A drone's side arm must pull out of the body by hand, and this is the arm's half of the joint. Distances run outward from the body's edge. The body's socket has a 42 mm bore before its 25 µm hard anodising, clear from −31 to its end face at 40, and a 5.09 mm notch that receives a 5 mm key pin at 35. A union nut pulls outside the socket: it leaves 56.4 mm of room inside its thread, from 40 to a shoulder at 46, then a 50.2 mm hole to 66. There the carbon arm tube begins, 50 mm outside and 44 inside. A plug body 33.8 mm in diameter and 28 long sits inside from −30, its leads running on into the tube. Rotor thrust bends the joint with 313 N m at the key. Pesticide mist is constant. We need 160 a year.

Bending decides the shape. A 70 mm nose fills the socket's bore and takes the moment as a couple, while a 56 × 6 mm flange is squeezed between socket face and nut. With a 34 mm bore for the plug, the nose sees 313,000 / 4,090 = 77 MPa before the key hole's notch, so I choose 7075-T6.

It is turned from thick tube, nose and flange face in one chucking so that they run true. Hard anodising, 25 µm thick, resists galling and corrosion. The nose is cut to 41.89 mm, which leaves 0.06 mm of play once both parts are coated.

The outer end is a 43.8 mm plug, bonded 56 mm deep in the tube. Its bore opens to 38 mm to save mass. One drilling jig places the tube's cross-pin hole and the 4.98 mm press hole for the key, so the motor stands upright.

The part in CadQuery (millimetres):

```python
"""Arm spigot. Bonded and pinned in the tube. Its nose takes the arm's bending in the stub's bore, and its key sets the motor upright."""

import cadquery as cq

BOND = 0.2  # glue gap on a diameter, or under a pad
ARM_D = 50
ARM_WALL = 3
CROSS_HOLE = 5.1
TUBE_PLUG_L = 56
TUBE_PLUG_D, TUBE_PLUG_BORE = ARM_D - 2 * ARM_WALL - BOND, 38
COLLAR_TO = 66
ARM_STUB_FACE = 40
ARM_STUB_BORE = 42
SPIGOT_FROM, SPIGOT_PLAY, SPIGOT_BORE, SPIGOT_FLANGE, SPIGOT_FLANGE_T = -30, 0.06, 34, 56, 6
HARD_SKIN = 0.025  # stub and spigot are hard anodised on their fits and thread too, and half of the skin grows outward
KEY_D = 5
KEY_AT = 35


def turned(outside, inside):
    """A body of revolution about z. Both profiles are (diameter, z), from the bottom up."""
    points = [(d / 2, z) for d, z in [*outside, *reversed(inside)]]
    return cq.Workplane("XZ").polyline(points).close().revolve(360, (0, 0, 0), (0, 1, 0))


def across_tube(z):
    """The upright hole of a cross bolt or pin, in a piece whose z runs along the arm."""
    return cq.Workplane("XZ", origin=(0, 0, z)).circle(CROSS_HOLE / 2).extrude(ARM_D, both=True)


KEY_HOLE = KEY_D - 0.02
FLANGE_TO, SPIGOT_NOSE = ARM_STUB_FACE + SPIGOT_FLANGE_T, ARM_STUB_BORE - SPIGOT_PLAY - 2 * HARD_SKIN
ARM_SPIGOT = [(ARM_STUB_BORE - 2, SPIGOT_FROM), (SPIGOT_NOSE, SPIGOT_FROM + 2), (SPIGOT_NOSE, ARM_STUB_FACE), (SPIGOT_FLANGE, ARM_STUB_FACE), (SPIGOT_FLANGE, FLANGE_TO),
              (ARM_D, FLANGE_TO), (ARM_D, COLLAR_TO), (TUBE_PLUG_D, COLLAR_TO), (TUBE_PLUG_D, COLLAR_TO + TUBE_PLUG_L - 1), (TUBE_PLUG_D - 2, COLLAR_TO + TUBE_PLUG_L)]
ARM_SPIGOT_IN = [(SPIGOT_BORE + 1, SPIGOT_FROM), (SPIGOT_BORE, SPIGOT_FROM + 0.5), (SPIGOT_BORE, COLLAR_TO), (TUBE_PLUG_BORE, COLLAR_TO + 10), (TUBE_PLUG_BORE, COLLAR_TO + TUBE_PLUG_L)]

key_hole = cq.Workplane("XZ", origin=(0, 0, KEY_AT)).circle(KEY_HOLE / 2).extrude(-ARM_D)

result = (
    turned(ARM_SPIGOT, ARM_SPIGOT_IN)
    .cut(across_tube(COLLAR_TO + TUBE_PLUG_L / 2))
    .cut(key_hole)
)
```
